- Stands between a tapered bearing's outer ring and the retaining ring that holds a bevel pinion's bearings in their 52 H7 bore.
- Datum: the outer ring's end face, counting outward.
- The bearing's cage turns just outside that face; an abutment with a 48 mm bore clears it.
- A tab washer on the shaft turns at up to 1,154 rpm. Its free tabs sweep about 42 mm diameter and reach 7.2 mm out.
- The retaining ring's lugs reach in to about 41.6 mm diameter. A 0.5 mm shim lies between ring and spacer.
- Thrust up to 5.1 kN toward the retaining ring.
- Number needed: 400 a year.

The lugs reach slightly inside the circle that the free tabs sweep, so the retaining ring has to sit beyond the tabs. A length of 8 mm plus the 0.5 mm shim puts it 8.5 mm out, 1.3 mm clear of them.

The ring is turned from S355 tube. At 51.9 mm it slides into the 52 mm bore, and its own 48 mm bore keeps it off the cage. That leaves a wall of just under 2 mm. Inside the 0.3 mm chamfers each face has about 210 mm², so 5.1 kN presses with 24 MPa, and a harder steel would gain nothing.

The model, in CadQuery:

```python
"""Pinion cup spacer."""

import cadquery as cq

BARREL_THROAT = 48
PINION_CUP_SPACER = (51.9, BARREL_THROAT, 8)


def bush(d, bore, length, edge=0.3):
    return (
        cq.Workplane("XY")
        .circle(d / 2)
        .circle(bore / 2)
        .extrude(length)
        .edges("%CIRCLE")
        .chamfer(edge)
    )


result = bush(*PINION_CUP_SPACER)
```
